- Joins column, spout and cartridge of a bath mixer and leads the water between them. 10,000 a year.
- Datum: crossing of the upright and handle axes.
- Below: 40 mm column, M37 × 1 inside, top face at −55. Two hose tails: 10.9 mm seal land for 8.5 mm, then M10 × 1 to 21 mm.
- Handle side: 35 mm cartridge, base at 1; inlets 6.5 mm, 6 below and 8 to each side; outlet 9 mm, 5 above; two 3.8 mm lugs, 8 above and 11 to each side. Clamp nut M36 × 1, outer face at 35; a dome's 35.5 mm skirt enters at 40.5. A hub, hollow radius 20.5 mm, tilts about the point at 35.
- Above: spigot with two O-rings, in a 25 mm bore from +20 to +50. An M5 screw enters its groove at +38.
- 16 bar; 60 °C; 150 N sideways at +333.

This is a pressure piece and a visible one, so it is hot-forged in CW617N brass: sound metal to drill and a surface that polishes and plates well. A tee with both axes in the parting plane leaves the die cleanly. The upright is 42 mm, the barrel 40 mm, which keeps 2 mm over the M36 thread.

All passages are straight and start from openings that exist anyway. Two 7 mm drillings rise from the hose sockets, a 10 mm one drops from the spigot's bore, and short drillings from the cartridge pocket meet them. No plugs are needed. A web of 2 mm parts the upright drillings from the pocket; taken as a flat strip across the 10 mm drilling, held at both edges, it bends under 16 bar with at most 1.6 × 10² / (2 × 2²) = 20 MPa, and the brass yields only above 100 MPa.

The barrel ends in a ball of 20 mm radius about the hub's tilting point, so the hub rides over it with 0.5 mm to spare. Where the M5 hole breaks into the bore, a ramped recess of 26.4 mm lets the O-rings pass its edge uncut.

The model, in CadQuery:

```python
"""Body."""

from math import asin, copysign, degrees, radians, sqrt, tan
import cadquery as cq

BODY_D, BODY_UP, BODY_DOWN, BLEND = 42, 50, 55, 3  # above and below the handle's axis
BARREL_D, MOUTH = 40, 40.5  # the barrel's mouth, from the column's axis
PIVOT = 35  # the lever's pivot lies inside the barrel, whose end is a ball about it
EDGE, LEAD = 0.5, 0.7  # chamfers on edges and on thread ends
FINE, RELIEF_W, RELIEF_DEEP = 1, 2, 0.75  # pitch of the fine threads, and their round-cornered relief grooves
TAIL_D = 37
TAIL_L = 14
BODY_FOOT = BODY_DOWN + TAIL_L
POCKET_D, POCKET_DEEP, NUT_D, NUT_TAP, GUIDE_D = 35, 34, 36, 8, 36.4  # depths from the pivot; a plain bore leads from the mouth to the thread
FEED_Y, WATER_D, OUTLET, OUTLET_D = 8, 6.5, (5, 0), 9
FEEDS = [(-6, FEED_Y), (-6, -FEED_Y)]
LUGS, LUG_D, LUG_DEEP = [(8, 11), (8, -11)], 4, 3
FEED_D, RISE_D, WEB, OVERRUN = 7, 10, 2, 4  # the upright drillings, their wall to the pocket, and how far they run past the ports
BED = PIVOT - POCKET_DEEP
FEED_X, RISE_X = BED - WEB - FEED_D / 2, BED - WEB - RISE_D / 2
SOCKET_D = 11
NIPPLE_D = 10
NIPPLE_SEAL = 9
NIPPLE_TAP = 23
NIPPLE_DRILL = 25.5
DOME_R = BARREL_D / 2
DOME_SEAT = MOUTH - PIVOT
GRUB_D = 5
SWIVEL_D, SWIVEL_DEEP, ENTRY_D, ENTRY_DEEP = 25, 30, 26.2, 2
KEEP_AT = 18
RECESS_D, RECESS_W, RECESS_RAMP = 26.4, 6, 1.5  # lets the O-rings pass the screw hole uncut
KEEP_Z = BODY_UP - SWIVEL_DEEP + KEEP_AT
SIDE = cq.Plane((0, 0, 0), (0, 0, 1), (1, 0, 0))  # z along the barrel, x up the lever


def drill(places, d, z0, z1):
    """Blind holes from z0 to z1 at the workplane's points, and the drill's point beyond them."""
    tip = z1 + copysign(point(d), z1 - z0)
    bit = (
        cq.Workplane("XZ")
        .polyline([(0, z0), (d / 2, z0), (d / 2, z1), (0, tip)])
        .close()
        .revolve(360, (0, 0, 0), (0, 1, 0))
        .val()
    )
    return places.eachpoint(lambda loc: bit.moved(loc), useLocalCoordinates=True)


def point(d):
    """Length of a 140 degree drill point."""
    return d / 2 * tan(radians(20))


def tee(up, down, out):
    """The body's outside, with its origin where the two axes cross."""
    column = cq.Workplane(cq.Plane((0, 0, -down), (-1, 0, 0), (0, 0, 1))).circle(BODY_D / 2).extrude(up + down)
    barrel = cq.Workplane(SIDE).circle(BARREL_D / 2).extrude(out)
    return column.union(barrel).edges("%BSPLINE").fillet(BLEND)


dome = cq.Workplane(SIDE).workplane(offset=PIVOT).sphere(
    DOME_R, angle1=0, angle2=degrees(asin(DOME_SEAT / DOME_R))
)
body = tee(BODY_UP, BODY_DOWN, PIVOT).union(dome)
body = body.faces("<Z or >Z").edges().chamfer(EDGE)

# threaded tail, with its relief groove under the shoulder
tail_r, root_r = TAIL_D / 2, TAIL_D / 2 - RELIEF_DEEP
bow = RELIEF_DEEP / sqrt(2)
low, high = -BODY_DOWN - RELIEF_W + RELIEF_DEEP, -BODY_DOWN - RELIEF_DEEP  # centres of the groove's round corners
tail = (
    cq.Workplane("XZ")
    .moveTo(0, -BODY_FOOT)
    .lineTo(tail_r - LEAD, -BODY_FOOT)
    .lineTo(tail_r, -BODY_FOOT + LEAD)
    .lineTo(tail_r, -BODY_DOWN - RELIEF_W)
    .threePointArc((tail_r - bow, low - bow), (root_r, low))
    .lineTo(root_r, high)
    .threePointArc((tail_r - bow, high + bow), (tail_r, -BODY_DOWN))
    .lineTo(0, -BODY_DOWN)
    .close()
    .revolve(360, (0, 0, 0), (0, 1, 0))
)
body = body.union(tail)

# swivel bore, and the mixed water's way up to it
flat, ramp = RECESS_W / 2, RECESS_W / 2 + RECESS_RAMP
swivel = (
    cq.Workplane("XZ")
    .polyline([
        (0, BODY_UP - SWIVEL_DEEP),
        (SWIVEL_D / 2, BODY_UP - SWIVEL_DEEP),
        (SWIVEL_D / 2, KEEP_Z - ramp),
        (RECESS_D / 2, KEEP_Z - flat),
        (RECESS_D / 2, KEEP_Z + flat),
        (SWIVEL_D / 2, KEEP_Z + ramp),
        (SWIVEL_D / 2, BODY_UP - ENTRY_DEEP),
        (ENTRY_D / 2, BODY_UP),
        (0, BODY_UP),
    ])
    .close()
    .revolve(360, (0, 0, 0), (0, 1, 0))
)
body = body.cut(swivel)
body = body.cut(drill(cq.Workplane("XY").pushPoints([(RISE_X, 0)]), RISE_D, BODY_UP, OUTLET[0] - OVERRUN))
body = body.cut(cq.Workplane("XZ", origin=(0, 0, KEEP_Z)).circle(GRUB_D / 2).extrude(-BODY_D))

# hose sockets and the hot and cold drillings
hoses = cq.Workplane("XY", origin=(0, 0, -BODY_FOOT)).pushPoints([(FEED_X, FEED_Y), (FEED_X, -FEED_Y)])
body = (
    body.cut(hoses.circle(SOCKET_D / 2).extrude(NIPPLE_SEAL))
    .cut(hoses.circle(NIPPLE_D / 2).extrude(NIPPLE_TAP))
    .cut(drill(hoses, NIPPLE_D - FINE, 0, NIPPLE_DRILL))
    .cut(drill(hoses, FEED_D, 0, BODY_FOOT + FEEDS[0][0] + OVERRUN))
)
body = body.faces("<Z").edges(cq.selectors.RadiusNthSelector(0)).chamfer(EDGE)

# cartridge pocket
pocket = (
    cq.Workplane("XZ")
    .polyline([
        (BED, 0),
        (BED, POCKET_D / 2),
        (PIVOT - NUT_TAP, POCKET_D / 2),
        (PIVOT - NUT_TAP, NUT_D / 2),
        (PIVOT, NUT_D / 2),
        (PIVOT, GUIDE_D / 2),
        (MOUTH, GUIDE_D / 2),
        (MOUTH, 0),
    ])
    .close()
    .revolve(360, (0, 0, 0), (1, 0, 0))
)
body = (
    body.cut(pocket)
    .cut(drill(cq.Workplane(SIDE).pushPoints(FEEDS), WATER_D, MOUTH, FEED_X))
    .cut(drill(cq.Workplane(SIDE).pushPoints([OUTLET]), OUTLET_D, MOUTH, RISE_X))
    .cut(drill(cq.Workplane(SIDE).pushPoints(LUGS), LUG_D, MOUTH, BED - LUG_DEEP))
)

result = body
```
